Air valves and their hoses are mounted on an upright back plate and need protection from knocks and splashed drink. Measure forward from the plate's rear face and up from its foot. The plate's side flanges are 117 mm apart outside and have M3 threads 10 mm forward, at 23 and 138 mm up. Hoses reach 79 mm forward. A lid, 120 mm wide, reaches 86 mm forward and sits 267 mm up; a pad under it, 100 mm wide and 6 mm thick, reaches 81 mm forward; more hoses enter from below. Two 16 mm bulkhead fittings pass through the cover: on the left side, as seen from the front, 60 mm forward and 103 mm up, and in front, 20 mm left of centre and 153 mm up. Outside, push-in tubes tie both to a block behind the plate, the side one with only 29 mm of free tube. Two hexagon pillars, 5.5 mm across flats, stick out of the left side 10 and 40 mm forward, 232 mm up, and stay in place at service. They carry a box that covers this side from 225 mm up and to 74 mm forward, and stands 2 mm off the flange. Ten covers a year.

The lid closes the top and hoses need the bottom, so the cover only has to wrap three sides. A U of 1.5 mm 304 with two bends does this. It is laser cut flat, with all its holes, and needs no paint against splashes.

The sides lie on the outside of the flanges, which makes the cover 120 mm wide. It is 84 mm deep, so its front clears the hoses by 3.5 mm and the lid's pad by 1.5 mm, and stays under the lid's edge. Four 3.4 mm holes take the screws. The cover is 266.5 mm high, which leaves a gap of 0.5 mm under the lid. At the full 267 mm, an edge cut or bent slightly high would jam there.

The pillars would trap a closed side. I cut a 7.5 mm slot from the rear edge to just past the second pillar, and the cover slides off forward with the pillars left standing. The slot clears their corners by about 0.6 mm on each side. The box on the pillars shields it and clears the cover by 0.5 mm. The bulkhead fittings have 16.5 mm holes and come away with the cover, so their outer tubes are unplugged first and their inner tubes need some slack.

The part in build123d (millimetres):

```python
"""Cabinet cover.

X runs forward, Y to the right as seen from the front, Z up. The plate's rear face is at X = 24, its foot at Z = 331.
"""

from build123d import *

CLEAR = {3: 3.4, 4: 4.5, 5: 5.5, 6: 6.6}
SKIN = 1.5
CAB_BACK, CAB_FRONT, CAB_HALF, CAB_LOW, CAB_TOP = 24, 108, 60, 331, 598
LID_GAP = 0.5  # under the lid, for an edge cut or bent slightly high
CAB_SCREW_X = 34
CAB_SCREW_Z = (354, 469)
SIDE_BULKHEAD = (84, 434)
FRONT_BULKHEAD = (-20, 484)
BULKHEAD_HOLE = 16.5
PILOT_WAY = 7.5
PILOT_SCREWS = [(x, z) for x in (CAB_SCREW_X, CAB_SCREW_X + 30) for z in (563, 603)]
X, Y, Z = Vector(1, 0, 0), Vector(0, 1, 0), Vector(0, 0, 1)
UP = (Align.CENTER, Align.CENTER, Align.MIN)


def at(origin, z=Z, x=None):
    """A place whose Z axis, and X axis if given, point those ways."""
    return Plane(origin, x_dir=x, z_dir=z).location


def outline(corners, plane=Plane.XY):
    """A polygon; a third number rounds that corner."""
    with BuildSketch(plane) as sketch:
        Polygon(*[c[:2] for c in corners], align=None)
        for corner in corners:
            if len(corner) > 2:
                fillet(sketch.vertices().sort_by_distance((*corner[:2], 0))[0], corner[2])
    return sketch.sketch


def bent_section(path, t, plane=Plane.XY):
    """Sheet of thickness t, bent at an inner radius of t, lying left of the path."""
    points = [Vector(*p) for p in path]
    lefts = [Z.cross(b - a).normalized() for a, b in zip(points, points[1:])]
    near, far = [path[0]], [tuple(points[0] + lefts[0] * t)[:2]]
    for point, a, b in zip(points[1:], lefts, lefts[1:]):
        turns_left = a.cross(b).Z > 0
        near.append((*tuple(point)[:2], 2 * t if turns_left else t))
        far.append((*tuple(point + (a + b) * (t / (1 + a.dot(b))))[:2], t if turns_left else 2 * t))
    return outline([*near, path[-1], tuple(points[-1] + lefts[-1] * t)[:2], *far[::-1]], plane)


def boss(d, start, way, length, mode=Mode.ADD):
    with Locations(at(start, way)):
        Cylinder(d / 2, length, align=UP, mode=mode)


def bore(d, start, way, depth):
    boss(d, start, way, depth, Mode.SUBTRACT)


with BuildPart() as cover:
    path = [(CAB_BACK, -CAB_HALF), (CAB_FRONT, -CAB_HALF), (CAB_FRONT, CAB_HALF), (CAB_BACK, CAB_HALF)]
    extrude(bent_section(path, SKIN, Plane.XY.offset(CAB_LOW)), amount=CAB_TOP - LID_GAP - CAB_LOW, dir=Z)
    for z in CAB_SCREW_Z:
        bore(CLEAR[3], (CAB_SCREW_X, -CAB_HALF, z), Y, 2 * CAB_HALF)
    x, z = PILOT_SCREWS[2]
    with BuildSketch(Plane.XZ.offset(CAB_HALF)):
        SlotCenterPoint((CAB_BACK, z), (x, z), PILOT_WAY)
    extrude(amount=SKIN, dir=Y, mode=Mode.SUBTRACT)
    bore(BULKHEAD_HOLE, (SIDE_BULKHEAD[0], -CAB_HALF, SIDE_BULKHEAD[1]), Y, SKIN)
    bore(BULKHEAD_HOLE, (CAB_FRONT, *FRONT_BULKHEAD), -X, SKIN)

result = cover.part
```
